In a hollow robot joint this part brings the output's angle to an encoder at the rear, and guides cables through the spinning motor shaft. Each robot has six such joints: 1,200 tubes a year.

Distances run rearward from the shoulder in the output flange.

- 0 to 3.5 mm: bonded in the flange's 15 mm bore; the shoulder's own bore is 13 mm.
- 11 to 14.5 mm: the lip of a 15 mm shaft seal, turning with the motor at up to 3,370 rpm, in grease.
- 65.5 to 69.5 mm: a ball bearing of 15 mm bore, bonded on.
- 70.5 to 73 mm: the encoder ring, 15 mm bore, bonded on.
- 73.5 mm: a fixed read plate that must not be touched.
- 81.6 to 83.6 mm: a fixed guide ring of 12 mm bore, over whose rounded rim the cable bends.
- The motor shaft's bore is 19 mm; that of the wave generator, which spins with it from 4 to 10.5 mm, is 16 mm.
- A plug of 10.2 x 5.2 mm must pass, and its cable bends as it leaves the rear end.
- Drag of seal and bearing, up to 0.1 N m, may twist the ends by 0.01° at most.

Drawn 304 tube of 16 x 1.5 mm already has the right bore. Tube of 15 x 1 mm would leave only 0.07 mm a side to turn off before the outside is chromed at 14.86 mm. Its own tolerance of about 0.1 mm on diameter can take 0.05 mm of that, and the 0.02 mm left is too little for a tube that is slightly bent or oval. The 16 mm tube is sawn to 73 mm, flush with the encoder ring and 0.5 mm short of the read plate. The outside is turned to 14.86 mm, hard chromed, and ground to 14.96 mm, so that flange, bearing and ring slide on with 0.04 mm for the adhesive.

The 13 mm bore passes the plug, whose diagonal is 11.4 mm, and continues the flange's bore without a step.

The seal's lip runs at about 2.6 m/s. Bare aluminium would soon be grooved by it. Stainless steel does not rust, but bare 304 is too soft as well: it has under 20 HRC, and such a lip asks for 30 at the least and 45 as a rule. So the lip runs on hard chrome, which has over 60 HRC and is 0.05 mm thick once it is ground. The steel is stiff: even without the chrome's help, 0.1 N m over 70 mm twists it by about 0.0026°, a quarter of what is allowed.

At the rear the bore flares to 13.8 mm over the last 1.5 mm. This moves the edge 0.4 mm outward, but leaves a corner of 105° to be deburred; the guide ring keeps the cable off it. Small outer chamfers help the rings on.

The part in build123d (millimetres):

```python
"""Centre tube 14. z = 0 is the joint's output face; the shoulder in the output flange lies at z = -5.5, and rearward is -Z."""

import math
from typing import NamedTuple
from build123d import *

SLIP = 0.04


class Spindle(NamedTuple):
    """What lies along a module's motor shaft; several sizes of module share it."""
    name: str
    tube: tuple  # outside, bore
    shaft_bore: float
    bearing: tuple  # bore, outside, width
    tube_bearing: tuple  # between the shaft's rear end and the centre tube; the seal in its front end has the same sizes
    cam_seat: float
    rotor_seat: float
    brake_seat: float
    post_circle: float
    post_angles: tuple
    post_screw: float
    board_d: float
    ring_d: tuple  # output and motor encoder rings
    motor_lead: tuple  # its diameter, and that of its hole


SMALL = Spindle("small", (15, 13), 19, (25, 32, 4), (15, 21, 4), 24, 28, 24, 43, (0, 120, 240), 2.5, 54, (25, 36), (3.2, 3.4))
CAM_HUB = (3, 8)
REGISTER = (1, 5)  # wall and height of the housing's lip, which centres the reducer
DIAPHRAGM_ROOM = 1
SHIELD_LIP = 1.5
POST_LENGTH = 6
RING_T = 2.5
ENCODER_GAP = 0.5
ENCODER_PLATE = (1.5, 4, 2.5)


class Module(NamedTuple):
    """A hollow joint module with a strain wave reducer. Its output face lies at z = 0, its body below."""
    size: int
    ratio: int
    rated: float  # N m, the lesser of what the motor gives for hours and the reducer's permitted mean torque
    peak: float  # N m, the reducer's repeated peak
    outside: float
    mount: tuple  # bolt circle, screw, holes; the two holes on the X axis take the screws that close the module
    rim_d: float  # of a hat type's circular spline, or of a cup type's nose
    rim: tuple  # bolt circle, screw, holes of a hat type's circular spline
    hub_d: float
    hub: tuple  # bolt circle, screw, holes of the output
    dowel: tuple
    pitch_d: float
    stack: tuple  # hat: output flange, circular spline, bearing, flexspline's brim; cup: inner ring, nose, outer ring, circular spline; then the housing's flange
    motor: tuple  # stator outside, bore, length
    brake: tuple  # outside, length
    spindle: Spindle

    def level(self, layers):
        """The z under so many layers of the stack."""
        return -sum(self.stack[:layers])

    @property
    def cup(self):
        """In a cup type the flexspline is the output; in a hat type, the circular spline."""
        return not self.rim

    @property
    def cam(self):
        """The z of the wave generator's back and front."""
        return (self.level(4) + 1, self.level(3) - 1) if self.cup else (self.level(2) - 1, self.level(1) - 0.5)

    @property
    def ring_face(self):
        return self.level(2) - 0.5

    @property
    def seat(self):
        return self.level(5)

    @property
    def pilot_d(self):
        return self.motor[0] + 6

    @property
    def flange_d(self):
        return self.outside + 2 * REGISTER[0]

    @property
    def room_d(self):
        """The opening in a link that the module slides into."""
        return self.flange_d + 0.5

    @property
    def shield(self):
        """The z of the shoulders under end shield and front bearing."""
        return self.level(4) - DIAPHRAGM_ROOM - SHIELD_LIP - self.spindle.bearing[2]

    @property
    def cam_hub(self):
        """The z from which to which the wave generator sits on the shaft. A hat type's cam is too small for that, and has a hub behind it."""
        return self.cam if self.cup else (self.cam[0] - CAM_HUB[1], self.cam[0])

    @property
    def floor(self):
        return self.seat - self.motor[2] - 2

    @property
    def back(self):
        return self.floor - self.spindle.bearing[2] - 2

    @property
    def brake_back(self):
        return self.back - self.brake[1]

    @property
    def track(self):
        """The z of the encoder rings' faces."""
        return self.brake_back - POST_LENGTH + ENCODER_GAP

    @property
    def shaft_end(self):
        return self.track + RING_T + 1

    @property
    def board(self):
        return self.brake_back - POST_LENGTH - ENCODER_PLATE[1]


M14 = Module(14, 100, 14, 36, 70, (64, 3, 8), 50, (44, 3, 8), 32, (25, 3, 6), (2, 8), 35.5, (9, 6, 14.5, 2.5, 6), (50, 34, 16), (48, 11), SMALL)
TUBE_END = -5.5
TUBE_FLARE = (0.4, 1.5)


def outline(corners, plane=Plane.XY):
    """A sketch through corners (x, y). A third value rounds the corner by that radius or, if negative, chamfers it."""
    ends = []
    for before, corner, after in zip([corners[-1], *corners[:-1]], corners, [*corners[1:], corners[0]]):
        at, size = Vector(corner[:2]), corner[2] if len(corner) > 2 else 0
        back, on = (Vector(before[:2]) - at).normalized(), (Vector(after[:2]) - at).normalized()
        half = math.radians(back.get_angle(on)) / 2
        if size > 0:
            reach = size / math.tan(half)
            ends.append((at + back * reach, at + (back + on).normalized() * (size / math.sin(half) - size), at + on * reach))
        else:
            ends.append((at - back * size, at - on * size) if size else (at,))
    if sum(a[0] * b[1] - a[1] * b[0] for a, b in zip(corners, [*corners[1:], corners[0]])) < 0:
        ends = [end[::-1] for end in ends[::-1]]
    with BuildSketch(plane) as sketch:
        with BuildLine():
            for here, following in zip(ends, [*ends[1:], ends[0]]):
                if len(here) > 1:
                    (Line, ThreePointArc)[len(here) - 2](*here)
                Line(here[-1], following[0])
        make_face()
    return sketch.sketch


def turn(profile, mode=Mode.ADD):
    """Revolves corners (radius, z) about Z."""
    revolve(outline(profile, Plane.XZ), Axis.Z, mode=mode)


m = M14

outside, bore = (m.spindle.tube[0] - SLIP) / 2, m.spindle.tube[1] / 2  # the outside as ground, with 0.05 of hard chrome on it
with BuildPart() as tube:
    turn([(bore, m.track + TUBE_FLARE[1]), (bore + TUBE_FLARE[0], m.track), (outside, m.track, -0.3), (outside, TUBE_END, -0.3), (bore, TUBE_END)])

result = tube.part
```
